On each side of a pool robot, a housing lets the lifting handle's pivot stand at -51, 0 or 51 mm along it. This is its outer half. Positions are along the housing from its middle, height above a plane 0.2 mm below its foot, and distance from the machine's middle plane. The pivot is an 11.2 mm stem at height 24, with a collar 18 mm across and 4 mm thick inside; the handle's hub bears outside at 194 mm. Pressing a button moves the collar 4.5 mm inward, to free it. The inner half meets this one at 170 mm, with two 4.2 mm screws at ±52, height 7. A bracket below takes two 4.2 mm screws at ±34, 177 mm out. Lifting the wet machine pulls 100 N upward at the pivot. It stands in sun and chlorinated water. Yearly need: 40,000.

With the pivot at 51 mm and the screws at 34 mm, the near screw takes more than the whole lift: 100 × 85/68 = 125 N. Each therefore enters a foot of its own, 10 mm wide and 9 mm high, joined to the outer wall that carries the pivot. A cored pocket beside the screw hole keeps the foot from sinking.

The stem runs in a slot of 113.5 by 11.5 mm through a raised pad. Behind it, rails 3.5 mm high line the slot and are cut away in three round notches of 18.3 mm. The collar drops into a notch and cannot slide. A push of 4.5 mm lifts it over the rails.

ASA stands the sun, and the walls are 3 mm. The shell parts on its seam and draws outward; one slide forms the lower edge and the holes in the feet.

The part in CadQuery (millimetres):

```python
"""Outer slide shell."""

import math
import cadquery as cq

WALL = 3
THIN = 2.5  # wall of the smaller mouldings
SEAM = 0.5  # gap between neighbouring covers
DRAFT = 1
FINE_DRAFT = 0.6  # in bores, on ribs and on teeth
PLAY = 0.3  # running clearance of moulded pieces
PILOT = {2.9: 2.3, 3.5: 2.8, 4.2: 3.4}
BOSS = {2.9: 6.5, 3.5: 7.5, 4.2: 9}
SLIDE_L, SLIDE_H, SLIDE_R, SLIDE_EDGE_R = 144, 48, 30, 12
SLIDE_SEAM_Y, SLIDE_OUT_Y, PAD_Y = 170, 188, 194
PAD_L, PAD_H, SLOT_H, SLOT_W, SLIDE_TRAVEL = 132, 36, 24, 11.5, 51
SLIDE_SCREW_U, SLIDE_SCREW_H = 52, 7  # they join the two shells
SLIDE_FOOT_H, HOUSING_SCREW_U, HOUSING_SCREW_Y, HOUSING_BOSS_H = 0.2, 34, 177, 9  # they draw the outer shell down onto the side plate's bracket
HOUSING_FOOT_W, HOUSING_POCKET_D = 10, 3.6  # one foot takes the whole lift when the handle stands in an end notch
LOCK_D = 18
LOCK_T = 4
RAIL_H = 3.5


def tan(degrees):
    return math.tan(math.radians(degrees))


def peg(d, height, start, way, draft=DRAFT):
    """A drafted pin, boss or hole: d across at start, narrower along way."""
    return cq.Solid.makeCone(d / 2, d / 2 - height * tan(draft), height, cq.Vector(*start), cq.Vector(*way))


def prism(length, width, radius, start, end, x=0, z=0, grow=0, draft=DRAFT):
    """A drafted block along y with rounded corners: true size at start, narrower toward end."""

    def outline(by):
        sketch = cq.Sketch().rect(length + 2 * by, width + 2 * by)
        return sketch.vertices().fillet(radius + by) if radius else sketch

    first = outline(grow)
    last = outline(grow - abs(end - start) * tan(draft))
    return (
        cq.Workplane("XZ", origin=(x, start, z))
        .placeSketch(first, last.moved(cq.Location(cq.Vector(0, 0, start - end))))
        .loft(ruled=True)
    )


FAR = 600  # beyond every piece
below_foot = cq.Workplane("XY", origin=(0, 0, SLIDE_FOOT_H - FAR)).box(2 * FAR, 2 * FAR, FAR, centered=(True, True, False))


def slide_body(depth):
    """The outer shell of the slide housing as a solid, depth below its surface; it runs on below the foot."""
    body = (
        prism(SLIDE_L, SLIDE_H + 60, SLIDE_R, SLIDE_SEAM_Y - depth, SLIDE_OUT_Y - depth,
              z=SLIDE_H / 2 - 30, grow=-depth + depth * tan(2), draft=2)
        .faces(">Y").edges().fillet(SLIDE_EDGE_R - depth)
        .union(prism(PAD_L, PAD_H, PAD_H / 2 - 0.5, PAD_Y - depth, SLIDE_OUT_Y - 9, z=SLOT_H, grow=-depth, draft=-6))
    )
    if depth < 1:
        body = body.faces(">Y").edges().fillet(2)
    return body


# the lock's collar drops between the ends of the rails
rail_y = PAD_Y - WALL - RAIL_H
rails = prism(2 * SLIDE_TRAVEL, SLOT_W + 4.8, 0, PAD_Y - 1, rail_y, z=SLOT_H, draft=2)
for way in (-1, 0, 1):
    rails = rails.cut(peg(LOCK_D + PLAY, PAD_Y - rail_y + 1, (way * SLIDE_TRAVEL, PAD_Y, SLOT_H), (0, -1, 0), -DRAFT))

# feet, each with a pilot hole and the pocket that cores it out, and screw bosses
top = HOUSING_BOSS_H + SEAM
bosses = (
    prism(HOUSING_FOOT_W, 2 * HOUSING_BOSS_H, 1.5, HOUSING_SCREW_Y - 4.2, PAD_Y, x=HOUSING_SCREW_U, draft=-FINE_DRAFT)
    .cut(peg(PILOT[4.2] + 0.1, top, (HOUSING_SCREW_U, HOUSING_SCREW_Y, 0), (0, 0, 1), FINE_DRAFT))
    .cut(peg(HOUSING_POCKET_D, top - THIN, (HOUSING_SCREW_U, HOUSING_SCREW_Y + 6, 0), (0, 0, 1)))
    .union(peg(BOSS[4.2] - 0.5, PAD_Y - SLIDE_SEAM_Y, (SLIDE_SCREW_U, SLIDE_SEAM_Y, SLIDE_SCREW_H), (0, 1, 0), -DRAFT))
    .cut(below_foot)
    .mirror("YZ", union=True)
    .intersect(slide_body(WALL / 2))
)

shell = slide_body(0).cut(slide_body(WALL)).cut(below_foot).union(rails).union(bosses)
for way in (-1, 1):
    shell = shell.cut(peg(PILOT[4.2], SLIDE_OUT_Y - 2 - SLIDE_SEAM_Y, (way * SLIDE_SCREW_U, SLIDE_SEAM_Y, SLIDE_SCREW_H), (0, 1, 0), FINE_DRAFT))
slot = prism(2 * SLIDE_TRAVEL + SLOT_W, SLOT_W, SLOT_W / 2 - 0.05, PAD_Y, PAD_Y - WALL - LOCK_T - 1, z=SLOT_H, draft=-FINE_DRAFT)

result = shell.cut(slot)
```
